This part connects the underside of a CR2032 coin cell to the circuit board of a handheld gauge. Heights are from the board's top; distances are from the cell's axis.

- The cell's minus face, 17.6 mm across, lies at 2.2 mm and is held down from above. It needs at least 1 N.
- A plastic floor under the cell lies from 1.0 to 2.1 mm. Its opening is 6 mm wide and runs from 4.3 mm on one side of the axis to 6.5 mm on the other.
- On the 4.3 mm side the board has a solder pad, from 5.3 to 9.3 mm out. A post of the shell can press on the part there, 8.2 mm out.
- The cell is changed from above, a few times in the gauge's life.
- Damp air; 10,000 a year.

A single leaf does it: a foot on the pad, an arm that rises through the opening, and a tip turned down so that a new cell slides over it. It is nickel-plated 301 spring steel, 5 x 0.2 mm, made in a progressive die. Inside bend radii are four times the thickness, so the hard strip doesn't crack.

The foot is 4 mm long, for the solder and the post. The arm is 9 mm long at 13 degrees, which puts its crest at 2.2 mm, about 3.5 mm past the cell's axis. That is its shape under the cell. The die bends it further, so that it starts higher and presses.

For 2.7 N the crest must be pushed down about 0.95 mm, from F L^3 / (3 E I) with L = 8.8 mm. The stress at the bend is then 6 x 2.7 x 8.8 / (5 x 0.2^2) = 713 MPa, which hard-rolled 301 carries.

The model, in FreeCAD:

```python
"""Minus contact. x runs from the foot's outer end, 9.3 mm before the cell's axis; z from the board's top."""

import math

import FreeCAD as App
import Part
from FreeCAD import Vector

MINUS_T = 0.2
MINUS_W = 5
MINUS_LEGS = (4, 9, 1.5)
MINUS_BENDS = (13, -28)
legs = MINUS_LEGS
bends = MINUS_BENDS
t = MINUS_T
width = MINUS_W

# Both sides of the strip, with sharp corners at the bends
x, z, heading = 0, t / 2, 0
bottom, top = [(0, 0)], [(0, t)]
for leg, bend in zip(legs, (*bends, 0)):
    x += leg * math.cos(heading)
    z += leg * math.sin(heading)
    half = math.radians(bend) / 2
    miter = t / 2 / math.cos(half)
    dx = -miter * math.sin(heading + half)
    dz = miter * math.cos(heading + half)
    bottom.append((x - dx, z - dz))
    top.append((x + dx, z + dz))
    heading += 2 * half


def corner(shape, point):
    """Select the edge across the strip at a corner of its profile."""
    target = Vector(point[0], 0, point[1])
    return min(shape.Edges, key=lambda edge: edge.CenterOfMass.distanceToPoint(target))


outline = [Vector(px, width / 2, pz) for px, pz in bottom + top[::-1]]
profile = Part.Face(Part.makePolygon(outline + outline[:1]))
result = profile.extrude(Vector(0, -width, 0))

# The first bend goes up, the second down
result = result.makeFillet(4.5 * t - t / 2, [corner(result, top[1]), corner(result, bottom[2])])
result = result.makeFillet(4.5 * t + t / 2, [corner(result, bottom[1]), corner(result, top[2])])

Part.show(result)
```
